Air tubes and a cable, 8.6 mm thick as a bundle, pass through the middle of a robot's last joint, and this piece separates them from a gear shaft that spins round them at up to 6,800 rpm in grease. It turns with the steel tool flange at up to 820°/s: measured from the floor of a recess in the tool's side of that flange, 26 mm wide and 1.5 deep, a 12 mm bore runs 13.5 mm inward, the spinning shaft beyond it has a 13 mm bore, a rubber lip seal for a 12 mm shaft sits from 102 to 109 mm, and the wrist's back ends at 111.5 mm. One goes into each of 400 robots a year.

The space is a ring: the bundle needs 8.6 mm and the spinning shaft leaves 13. A tube of 10 mm bore and 12 mm outside gives the lines room, keeps 0.5 mm from the shaft, and has a wall of 1 mm.

It is fixed only in the tool flange. There a head 14 mm wide and 1.5 mm high rests on the recess's floor, flush with the rim, and retaining compound holds the 13.5 mm below it. The tube is 111.5 mm long under the head and ends level with the wrist's back, beyond the seal.

At 820°/s its surface slides under the lip at only 0.09 m/s, so it needs no hardening. It does need to stay smooth and free of rust, hence stainless 303, which also turns well. The end tapers to 11.2 mm to lead it into the seal, but alone this can cut the lip: a seal for a 12 mm shaft wants a taper that starts at about 10 mm, 1.2 mm less, and the tube comes from the grease side, against the lip, with a square edge. The 10 mm bore leaves no metal for such a taper. So the tube is fitted with a greased plastic plug in its end, whose nose grows from 9 to 11.4 mm over a length of 4 mm and covers the edge; once through the seal, the plug is pushed out at the wrist's back with a rod through the bore. It is the fitter's tool, and one serves robot after robot. The mouths of the bore are broken for the lines.

The part in FreeCAD (millimetres):

```python
"""J6 tube."""

import FreeCAD as App
import Part
from FreeCAD import Vector

FLANGE_Y = -80
BOND = 0.04  # play in the seat of a thin ring or tube, filled with retaining compound

BARREL_R = 33
TUBE_SEAL = (12, 22, 7)
J6_TUBE = (10, TUBE_SEAL[0], 14, BARREL_R - FLANGE_Y - 1.5)


def j6_tube_section():
    """Its flange stands on z = 0, and it is bonded in under it. It keeps its full size up to the lead-in for the seal.
    A greased plug covers the edge of that end while it is pushed through the lip."""
    bore, d, flange = (size / 2 for size in J6_TUBE[:3])
    fit, tip, end = d - BOND / 2, d - 0.4, -J6_TUBE[3]
    return [(bore + 0.3, end), (tip, end), (tip, end + 0.5), (fit, end + 1.5), (fit, 0), (flange, 0), (flange, 1.5), (bore + 1, 1.5), (bore, 0.5), (bore, end + 0.3)]


section = [Vector(r, 0, z) for r, z in j6_tube_section()]
face = Part.Face(Part.makePolygon(section + section[:1]))

result = face.revolve(Vector(0, 0, 0), Vector(0, 0, 1), 360)
Part.show(result)
```
